- Seals the flat rear cover of a washdown motor (IP65) against its housing.
- Datum: shaft axis; x across, y up.
- Housing outside: x ±54.9 for y within ±37.4; bottom -54.9 for x within ±37.4; top 57.5 for x within ±48.2.
- Housing opening: x ±52 for y within ±34.6; bottom -52 for x within ±34.6; top 51.5 for x within ±45.
- Screw bosses, 10 mm wide, reach into the opening: to 43.5 from the axis at the sides and bottom, to 45 at the top.
- M3 screws: (0, 50), (0, -48.5), (±48.5, ±16).
- Round each screw a steel ring, 6 mm across and 1 mm thick, sets the gap. The gasket must carry the rings when the cover comes off.
- The cover is opened for service.
- 3,000 a year.

The housing's rim is only about 2.8 mm wide in places, and a light cover can't press hard. Soft foam seals at low pressure, but it must be closed-cell: squeezed by only a third, open-cell foam still lets water through. The sheet is 1.5 mm thick and the rings stop it at 1 mm, so it is always squeezed by a third, however hard the screws are tightened.

It is cut in one piece on a steel-rule die, from self-adhesive sheet. It sticks to the cover and comes away with it.

The outside follows the housing. The inside reaches 1.2 mm past the rim into the opening, which makes the narrow strips about 4 mm wide, easier to handle and to place.

The six holes are 5.5 mm, half a millimetre smaller than the rings, so the foam grips them. Foam surrounds each screw completely, which keeps water that follows a thread out of the motor.

The model, in FreeCAD:

```python
"""Cover gasket."""

import math
import FreeCAD as App
import Part
from FreeCAD import Vector

half = 54
flat = 33.4  # half the width of each flat
notch_r = 11
edge_r = 0.8
rear_len = 85.3
outer_draft = 0.6
room_draft = 1.2
step_from = 22
rear_flat = 36.5
rear_notch_r = 9
box_from = 27.5
box_half = 47.3
box_top = 57.5
box_root_r = 3
box_edge_r = 1.5
wall_to = 37.5
room_half, room_flat, room_box_half, room_top = 51, 33.6, 44, 50.5  # at its floor
cover_boss_w, cover_boss_h = 12, 8.5
cover_screw_r, cover_screw_y, cover_screw_top = 48.5, 16, 50
cover_spots = [(0, cover_screw_top), (0, -cover_screw_r)]
cover_spots += [(i * cover_screw_r, j * cover_screw_y) for i in (1, -1) for j in (1, -1)]
gasket_t = 1.5
gasket_hole_d = 5.5  # it grips the rings
gasket_lip = 1.2


def rise(length, angle):
    return length * math.tan(math.radians(angle))


def rounded(corners):
    """A face inside the square corners (x, y, radius)."""
    points = [Vector(x, y, 0) for x, y, r in corners]
    arcs = []
    for i, (x, y, r) in enumerate(corners):
        p = points[i]
        to_last = (points[i - 1] - p).normalize() * r
        to_next = (points[(i + 1) % len(points)] - p).normalize() * r
        middle = p + (to_last + to_next) * (1 - math.sqrt(0.5))
        arcs.append((p + to_last, middle, p + to_next))
    edges = []
    for i, (start, middle, end) in enumerate(arcs):
        edges.append(Part.LineSegment(arcs[i - 1][2], start).toShape())
        edges.append(Part.Arc(start, middle, end).toShape())
    return Part.Face(Part.Wire(edges))


def frame_corners(grow=0, side=flat, notch=notch_r, top=None, top_notch=None, height=None, top_edge=edge_r):
    """The notched square, grown by its draft; the upper flat may be wider and higher."""
    h, s, t = half + grow, side + grow, (top or side) + grow
    right = [(s, -h, edge_r), (s, -s, notch - grow), (h, -s, edge_r), (h, s, edge_r),
             (t, s, (top_notch or notch) - grow), (t, height or h, top_edge)]
    return right + [(-x, y, r) for x, y, r in reversed(right)]


def rear_corners(z):
    """The rear housing's outline at z: first the frame's section, then wider, then with the connector box."""
    grow = rise(z, outer_draft)
    if z <= step_from:
        return frame_corners(grow)
    if z <= box_from:
        return frame_corners(grow, rear_flat, rear_notch_r)
    return frame_corners(grow, rear_flat, rear_notch_r, box_half, box_root_r, box_top, box_edge_r)


def room_corners(z, grow=0):
    """The resolver's room at z, with the bosses for the cover's screws."""
    g = rise(z - wall_to, room_draft) + grow
    h, f, b, t = room_half + g, room_flat + g, room_box_half + g, room_top + g
    w, tip = cover_boss_w / 2 - g, room_half - cover_boss_h + g
    top_tip, root, nose = cover_screw_top - cover_boss_w / 2 + g, 2 + g, 4 - g
    right = [(w, -tip, nose), (w, -h, root), (f, -h, 3 + g), (f, -f, 12 - g), (h, -f, 3 + g)]
    for y in (-cover_screw_y, cover_screw_y):
        right += [(h, y - w, root), (tip, y - w, nose), (tip, y + w, nose), (h, y + w, root)]
    right += [(h, f, 3 + g), (b, f, 3.5 - g), (b, t, 3 + g), (w, t, root), (w, top_tip, nose)]
    return right + [(-x, y, r) for x, y, r in reversed(right)]


gasket = rounded(rear_corners(rear_len)).extrude(Vector(0, 0, gasket_t))
gasket = gasket.cut(rounded(room_corners(rear_len, -gasket_lip)).extrude(Vector(0, 0, gasket_t)))
for x, y in cover_spots:
    gasket = gasket.cut(Part.makeCylinder(gasket_hole_d / 2, gasket_t, Vector(x, y, 0)))

result = gasket
Part.show(result)
```
